Between the first joint of a robot arm, which turns about the upright, and the second, which bends, runs this link. It also houses the second joint's drive.

Datum: the middle of joint 1's cover band, z up its axis.
- Joint 2: band middle at x -5.5, z 128, axis along x, output toward -x, so its drive enters the link from that side.
- Both joints offer the same register: 78 mm across, with an 81 mm rim ending 1.5 mm from the band's middle, six radial M4 threads from 30°, 8 mm from the middle, and a 5 mm dowel at 45°, 5.5 mm from it. Angles run toward y, from x at joint 1 and from z at joint 2.
- Bands: 90 mm outside, 1.6 mm thick, 14 mm to each side.
- Inside: joint 2's drive, 78 mm across to 21.5 mm deep, then 70 mm across, 45 mm deep with plugs behind; joint 1's output flange with its gauge board, 73 mm across, to z 37; joint 1's slip ring, 22 mm across, to z 45; a loose turn of 5 mm cable.
- 74 Nm peak at either joint.
- Smooth outside, no hatches; spray.
- 10 a year.

A closed, smooth hollow with two round openings at right angles suits a sand casting. One core forms the room, held through both openings. A356 fills the 3.4 mm wall, and ten a year need only a pattern and a core box.

The body starts 90 mm round at joint 1, narrows to 70 x 38 mm and swells to 92 mm round joint 2's drive. At the neck, 74 Nm about joint 2 gives about 74,000 / 7,200 = 10 MPa.

The collars are milled and bored after casting, to 78.06 mm, so that each slides onto its register and bears on the rim. A slot 5.02 mm wide takes the dowel, which carries the torque, about 1.8 kN at its radius. Six countersunk M4 holes then only hold the collar on. It goes on with jointing compound, which keeps the spray out. The collars are stepped down so that the bands lie flush and hide the screws. Powder coat covers the outside.

The part in build123d (millimetres):

```python
"""Shoulder shell."""

import math
from bisect import bisect
from collections import namedtuple
from itertools import accumulate
from types import SimpleNamespace
from build123d import *

PITCH = {2: 0.4, 2.5: 0.45, 3: 0.5, 4: 0.7, 5: 0.8, 6: 1, 8: 1.25}
CLEARANCE = {2: 2.4, 2.5: 2.9, 3: 3.4, 4: 4.5, 5: 5.5, 6: 6.6, 8: 9}
SUNK_HEAD = 2.24  # ISO 10642, times the thread
BEARINGS = {"688": (8, 16, 5, 10.6), "6801": (12, 21, 5, 14.9), "6004": (20, 42, 12, 27)}  # bore, outside, width, over the inner ring
SLIP = 0.03
PRESS = 0.01
X = Vector(1, 0, 0)
Z = Vector(0, 0, 1)
ON_BASE = (Align.CENTER, Align.CENTER, Align.MIN)
BOARD_GAP = 3
SHELL_WALL = 3.4
BAND_T = 1.6
BAND_GRIP = 0.3
SEAM = 0.5
COLLAR_FACE = 1.5
CLOCK_Z = 5.5
GENERATOR_HUB = (4, 6)
HUB_PILOT = 1.5
CLAMP_GAP = 0.3
ENCODER_T = 3
STUB_L = 3


def actuator(**sizes):
    """An actuator's radii, and its stations along the axis from the middle of its band toward the output.
    Its bearings and its capsule slip ring are stock sizes."""
    a = SimpleNamespace(**sizes)
    a.cross_top = a.cross_z + a.cross_w
    a.nose_top = a.web[0] - 1
    a.hub_z = a.cross_z - a.shoulder
    a.boss_z = a.web[1] - a.output_screw[1]
    a.spline_z = a.spline_top - a.spline_w
    a.case_z = a.spline_z - 4
    a.board_z = a.floor[0] - BOARD_GAP
    a.spindle_r, a.ball_r, a.ball_w, a.ball_land = (BEARINGS[a.ball][0] / 2, BEARINGS[a.ball][1] / 2, BEARINGS[a.ball][2], BEARINGS[a.ball][3] / 2 - 0.2)
    a.rotor_z = (a.floor[1] + 2.5, a.spline_top + GENERATOR_HUB[1] + a.ball_w)
    a.hub_top = a.web[0] + HUB_PILOT - CLAMP_GAP
    a.encoder_z = (a.capsule_z - 1 - ENCODER_T, a.capsule_z - 1)
    a.lead_hole_z = a.rotor_z[1] + 2
    a.sleeve_z = (a.capsule_z - 0.5 - STUB_L, a.capsule_z - 0.5)
    a.cap_top = a.capsule_z + a.capsule_l
    a.lead_z = a.web[1] + 3.6 + a.lead / 2
    return a


LARGE = actuator(name="Large", skin=45, band=14, case=39, seat=17, screws=6, shell_screw=(4, 10), shell_screw_z=8, clock=(5, 10),
                 cross=(20, 28), cross_w=8, cross_z=13.5, land=22, lip=26, nose=31.5, web=(27, 35), spoke=4, window_r=2.5, shoulder=2, hub_bore=12, spigot=13.5,
                 output_screw=(3, 30), output_r=16.5, dowels=(3, 28, 10), dowel_land=1, spline=35, spline_w=6, spline_top=-11.5, flex=25.5, case_screw=(3, 35), case_r=31,
                 stator=(17.5, 28), rotor=12.5, floor=(-40, -37), ball="6801", wire_bore=3.75, lead=5, board="Driver board",
                 capsule_r=11, capsule_l=38, capsule_z=6.5, stub_r=4, rated=50, peak=74, speed=80)  # rated: the motor's 0.65 N m through 100:1 at 77%
SMALL = actuator(name="Small", skin=35, band=12, case=29, seat=14, screws=4, shell_screw=(3, 8), shell_screw_z=6.5, clock=(4, 8),
                 cross=(15, 20.5), cross_w=5, cross_z=11.5, land=16.5, lip=19, nose=23.5, web=(21, 27), spoke=3.5, window_r=2, shoulder=1.5, hub_bore=8, spigot=9,
                 output_screw=(2.5, 20), output_r=11.75, dowels=(2.5, 20, 8), dowel_land=0.8, spline=26, spline_w=4.5, spline_top=-9, flex=18, case_screw=(2.5, 25), case_r=23,
                 stator=(12.5, 20), rotor=9.5, floor=(-30, -27.5), ball="688", wire_bore=2.5, lead=3.5, board="Small driver board",
                 capsule_r=7.75, capsule_l=27, capsule_z=10, stub_r=2.5, rated=13, peak=34, speed=70)
ACTUATORS = (LARGE,) * 4 + (SMALL,) * 3
Link = namedtuple("Link", "offset rows")
LINKS = {
    "Shoulder": Link(5.5, [(14, 45, -45, 45, 0, 2, 2), (24, 45, -45, 45, 0, 2, 2), (36, 44, -43, 45, 1, 2, 2), (46, 42, -32, 46, 7, 2, 2),
                           (55, 38, -14, 46, 16, 2.1, 2), (64, 35, 1, 47, 23, 2.2, 2.1), (76, 35, 10, 48, 28, 2.4, 2.3),
                           (96, 40, 12, 50, 29, 2.7, 2.6), (112, 45, 12, 51, 29, 3, 3), (128, 46, 12, 51, 29, 3, 3)]),
    "Upper arm": Link(6.5, [(14, 45, -45, 45, 0, 2, 2), (28, 45, -45, 45, 0, 2, 2), (42, 44, -43, 45, 1, 2, 2), (61, 41, -31, 45, 7, 2, 2),
                            (83, 36, -15, 45, 15, 2.1, 2.1), (107, 31, -2, 45, 21, 2.2, 2.2), (132, 29, 6, 45, 25, 2.3, 2.3),
                            (160, 32, 9, 45, 25, 2.5, 2.5), (180, 40, 9, 45, 24, 2.8, 2.8), (196, 45, 9, 45, 23, 3, 3), (210, 46, 9, 45, 23, 3, 3)]),
    "Elbow": Link(6.5, [(14, 45, -45, 45, 0, 2, 2), (26, 45, -45, 45, 0, 2, 2), (40, 44, -43, 45, 1, 2, 2), (61, 41, -31, 46, 7, 2, 2),
                        (83, 35, -15, 46, 15, 2.1, 2.1), (107, 30, -1, 47, 22, 2.2, 2.2), (132, 28, 8, 48, 27, 2.3, 2.3),
                        (160, 32, 11, 49, 29, 2.5, 2.5), (180, 40, 11, 50, 29, 2.8, 2.8), (196, 45, 11, 51, 29, 3, 3), (210, 46, 11, 51, 29, 3, 3)]),
    "Forearm": Link(6.5, [(12, 35, -35, 35, 0, 2, 2), (24, 35, -35, 35, 0, 2, 2), (40, 34, -33, 36, 1, 2, 2), (62, 33, -22, 38, 8, 2.1, 2.1),
                          (85, 31, -9, 40, 15, 2.2, 2.2), (108, 30, 2, 42, 21, 2.3, 2.3), (132, 31, 8, 43, 24, 2.4, 2.4),
                          (158, 35, 9, 44, 24, 2.6, 2.6), (178, 41, 9, 45, 23, 2.8, 2.8), (194, 45, 9, 45, 23, 3, 3), (208, 46, 9, 45, 23, 3, 3)]),
    "Inner wrist": Link(0, [(12, 35, -35, 35, 0, 2, 2), (20, 35, -35, 35, 0, 2, 2), (29, 34, -33, 36, 1, 2, 2), (38, 33, -23, 38, 7, 2, 2),
                            (46, 31, -7, 40, 16, 2.1, 2), (54, 29, 6, 42, 23, 2.2, 2.1), (65, 28, 13, 44, 27, 2.4, 2.3),
                            (80, 32, 14, 45, 28, 2.7, 2.6), (94, 35, 14, 46, 28, 3, 3), (106, 36, 14, 47, 28, 3, 3)]),
    "Outer wrist": Link(0, [(12, 35, -35, 35, 0, 2, 2), (24, 35, -35, 35, 0, 2, 2), (38, 34, -33, 36, 1, 2, 2), (47, 32, -25, 38, 6, 2, 2),
                            (54, 30, -9, 41, 15, 2.1, 2), (61, 28, 6, 43, 24, 2.2, 2.1), (70, 28, 15, 45, 29, 2.4, 2.3),
                            (82, 32, 17, 47, 30, 2.7, 2.6), (95, 35, 17, 48, 30, 3, 3), (106, 36, 17, 48, 30, 3, 3)]),
}
Bore = namedtuple("Bore", "at along d depth through thread sink seat", defaults=(True, 0, 0, None))


def polar(r, angle, z=0):
    return Vector(r * math.cos(math.radians(angle)), r * math.sin(math.radians(angle)), z)


def ring_of(count, phase=0):
    return [phase + k * 360 / count for k in range(count)]


def frame(origin, z_dir=Z, x_dir=None):
    return Location(Plane(origin=origin, z_dir=z_dir, x_dir=x_dir))


def point(at, *p):
    return (at * Pos(*p)).position


def heading(at, way=Z):
    return point(at, way) - at.position


def carried(at, holes):
    """Holes as they lie once their piece is placed."""
    return [h._replace(at=point(at, h.at), along=heading(at, h.along)) for h in holes]


def clear(at, along, size, depth, sunk=None, seat=None):
    """A screw's clearance hole; sunk: how far a countersunk head lies under the face."""
    return Bore(Vector(at), Vector(along), CLEARANCE[size], depth, sink=0 if sunk is None else SUNK_HEAD * size + 2 * sunk, seat=seat)


def tapped(at, along, size, length, through=True):
    return Bore(Vector(at), Vector(along), size, length + (0 if through else 2 * PITCH[size]), through, length)


def section(points, plane=Plane.XY):
    """A polygon's sketch; a third number rounds that corner."""
    with BuildSketch(plane) as sketch:
        with BuildLine():
            Polyline(*[p[:2] for p in points], close=True)
        make_face()
        for x, y, radius in (p for p in points if len(p) > 2 and p[2]):
            fillet(sketch.vertices().sort_by_distance((x, y, 0))[0], radius)
    return sketch.sketch


def broken(points):
    """A turned outline (r, z) in which a third number chamfers that corner."""
    out = []
    for before, p, after in zip(points[-1:] + points[:-1], points, points[1:] + points[:1]):
        if len(p) == 2:
            out.append(p)
        else:
            out += [tuple(a + (b - a) * p[2] / math.dist(p[:2], q[:2]) for a, b in zip(p[:2], q[:2])) for q in (before, after)]
    return out


def turned(points):
    """The sketch that a turned outline is revolved from."""
    return section(broken(points), Plane.XZ)


def hole_shape(h):
    core = (h.d - PITCH[h.d] if h.thread and not h.through else h.d) / 2
    wall = [(h.d / 2, 0)]
    if h.sink:
        wall = [(h.sink / 2, 0), (h.d / 2, (h.sink - h.d) / 2)]
    if h.seat:
        wall = [(h.seat[0] / 2, 0), (h.seat[0] / 2, h.seat[1]), (h.d / 2, h.seat[1])]
    if core < h.d / 2:
        wall += [(h.d / 2, h.thread), (core, h.thread)]
    end = h.depth + (0.7 if h.through else 0)
    outline = [(0, -0.2), (wall[0][0], -0.2), *wall[not h.sink:], (core, end), (0, end + (0 if h.through else core * math.tan(math.radians(31))))]
    return Solid.revolve(Face(Wire.make_polygon([(r, 0, z) for r, z in outline])), 360, Axis.Z).moved(frame(h.at, h.along))


def drill(holes):
    add([hole_shape(h) for h in holes], mode=Mode.SUBTRACT)


def barrel(at, along, d, length, mode=Mode.ADD):
    with Locations(frame(at, along)):
        Cylinder(d / 2, length, align=ON_BASE, mode=mode)


def oval(x, half, z0, z1, mid, above, below):
    """A link's outline across X: half wide at height mid, z0 to z1 high. Fullness above and below mid: 2 an ellipse, 4 nearly square."""
    edges = []
    for high, power in ((z1 - mid, above), (z0 - mid, below)):
        turns = [k * math.pi / 200 for k in range(201)]
        fine = [Vector(x, half * math.copysign(abs(math.cos(t)) ** (2 / power), math.cos(t)), mid + high * round(math.sin(t), 9) ** (2 / power)) for t in turns]
        run = [0, *accumulate((b - a).length for a, b in zip(fine, fine[1:]))]
        spots = [(bisect(run, s := run[-1] * k / 12) - 1, s) for k in range(1, 12)]
        points = [fine[0], *(fine[i] + (fine[i + 1] - fine[i]) * ((s - run[i]) / (run[i + 1] - run[i])) for i, s in spots), fine[-1]]
        ways = [Vector(0, 0, way * math.copysign(run[-1] / 12, high)) for way in (1, -1)]
        edges.append(Edge.make_spline(points, ways, parameters=list(range(13)), scale=False))
    return Wire(edges)


def even(rows, count=30):
    """Rows at even steps, on curves that pass through the given ones and never overshoot them."""
    steps = [math.hypot(b[0] - a[0], max(abs(v - u) for u, v in zip(a[1:4], b[1:4]))) for a, b in zip(rows, rows[1:])]
    rates = [[(v - u) / h for u, v in zip(a, b)] for a, b, h in zip(rows, rows[1:], steps)]
    slopes = [rates[0], *([2 * p * q / (p + q) if p * q > 0 else 0 for p, q in zip(a, b)] for a, b in zip(rates, rates[1:])), rates[-1]]
    out = []
    for i in range(count):
        s, k = i * sum(steps) / (count - 1), 0
        while k < len(steps) - 1 and s > steps[k]:
            s, k = s - steps[k], k + 1
        t, h = s / steps[k], steps[k]
        out.append([(1 + 2 * t) * (1 - t) ** 2 * a + t * (1 - t) ** 2 * h * p + t * t * (3 - 2 * t) * b + t * t * (t - 1) * h * q
                    for a, b, p, q in zip(rows[k], rows[k + 1], slopes[k], slopes[k + 1])])
    return out


def link_body(rows, wall=0):
    """A smooth body along X through the rows, closed round the pitch axis at the last row. With a wall: the room inside, open at the first row; the flat crown is a little thicker, so that it fills."""
    if wall:
        near = [(rows[max(k - 1, 0)], rows[min(k + 1, len(rows) - 1)]) for k in range(len(rows))]
        slopes = [[abs(b[i] - a[i]) / (b[0] - a[0]) for i in (1, 2, 3)] for a, b in near]
        inset = [[wall * math.hypot(1, slope) for slope in (side + low / 3, 1.15 * low, math.hypot(high, 0.5))] for side, low, high in slopes]
        rows = [(r[0] - (r is rows[0]), r[1] - w, r[2] + low, r[3] - high, *r[4:]) for r, (w, low, high) in zip(rows, inset)]
    x, half, z0, z1, mid, above, below = rows[-1]
    for angle in (15, 30, 42, 54, 64, 72, 79, 84):
        along = math.sin(math.radians(angle))
        top, bottom = ((1 - along ** power) ** (1 / power) for power in (above, below))
        rounder = [power + (2 - power) * along ** 2 * 0.6 for power in (above, below)]
        rows = [*rows, (x + half * along, half * math.cos(math.radians(angle)), mid + (z0 - mid) * bottom, mid + (z1 - mid) * top, mid, *rounder)]
    return Solid.make_loft([oval(*r) for r in even(rows)])


def shell_screw_holes(a, side):
    """The radial threads that a shell is screwed to: side -1 in the gear housing, +1 in the output flange."""
    size, length = a.shell_screw
    grip = a.case - a.nose - 1 if side > 0 else a.case - (collar_r(a, side) - length) + 2 * PITCH[size]
    return [tapped(polar(a.case, t, side * a.shell_screw_z), -polar(1, t), size, round(grip, 1), side > 0) for t in ring_of(a.screws, 180 / a.screws)]


def clock_angle(a):
    return 270 / a.screws


def collar_r(a, side):
    """The band grips the output side's collar, and runs clear of the fixed side's."""
    return a.skin - BAND_T + (BAND_GRIP if side > 0 else -SEAM)


def shell_screws(a, side):
    r = collar_r(a, side) + 0.1
    return [clear(h.at + h.along * (a.case - r), h.along, h.d, r - a.case, sunk=0.3) for h in shell_screw_holes(a, side)]


def clock_slot(a):
    """Its width, and how far it reaches from the middle of the band."""
    return a.clock[0] + 2 * PRESS, CLOCK_Z + a.clock[0] / 2 + 0.5


def cut_clock_slot(at, a):
    width, reach = clock_slot(a)
    with Locations(at * Rot(0, 0, clock_angle(a)) * Pos(a.case + 2, 0, 0)):
        Box(10, width, 2 * reach, mode=Mode.SUBTRACT)


def collar_sketch(at, a, side, stock=0):
    """A shell's collar, which runs out into its wall behind the seat; stock: what the casting has in the bore."""
    bore, r, root = a.case + SLIP - stock, collar_r(a, side), a.skin - 1
    outline = [(bore, COLLAR_FACE), (r, COLLAR_FACE), (r, a.band), (root, a.band), (root, a.seat + root - a.case - SLIP), (bore, a.seat - stock)]
    return at * turned([(r, side * z) for r, z in outline])


def link_reach(k):
    """From the output of joint k + 1 to the fixed side of the next; and where the link's rows lie."""
    offset, rows = list(LINKS.values())[k]
    step = Pos(-offset, 0, rows[-1][0])
    if k % 2 == 0:
        return step * Rot(0, -90, 0), frame((0, 0, 0), X, Z)
    return Rot(0, 90, 0) * step, Rot(0, 90, 0) * step * frame((0, 0, 0), -X, -Z)


def shell_ends(name):
    """Each collar's place, its actuator and its side of it; the rolling joint's comes first."""
    k = list(LINKS).index(name)
    return [(Location(), ACTUATORS[k], 1), (link_reach(k)[0], ACTUATORS[k + 1], -1)][::-1 if k % 2 else 1]


def shell_holes(name):
    return [h for at, a, side in shell_ends(name) for h in carried(at, shell_screws(a, side))]


def shell_body(name, wall=0):
    """The link with the stub of its bending joint; with a wall, the room inside."""
    (offset, rows), lay = LINKS[name], link_reach(list(LINKS).index(name))[1]
    bending = shell_ends(name)[1][1]
    stub = bending.band - offset - bool(wall)
    with BuildPart() as body:
        add(link_body(rows, wall).moved(lay))
        barrel(point(lay, rows[-1][0], 0, stub), heading(lay), 2 * (bending.skin - wall), rows[-1][4] - stub)
    return body.part


name = "Shoulder"

outside, room = shell_body(name), shell_body(name, SHELL_WALL)
with BuildPart() as part:
    add(outside)
    add(room, mode=Mode.SUBTRACT)
    for at, a, side in shell_ends(name):
        revolve(collar_sketch(at, a, side), Axis(at))
        cut_clock_slot(at, a)
    drill(shell_holes(name))

result = part.part
```
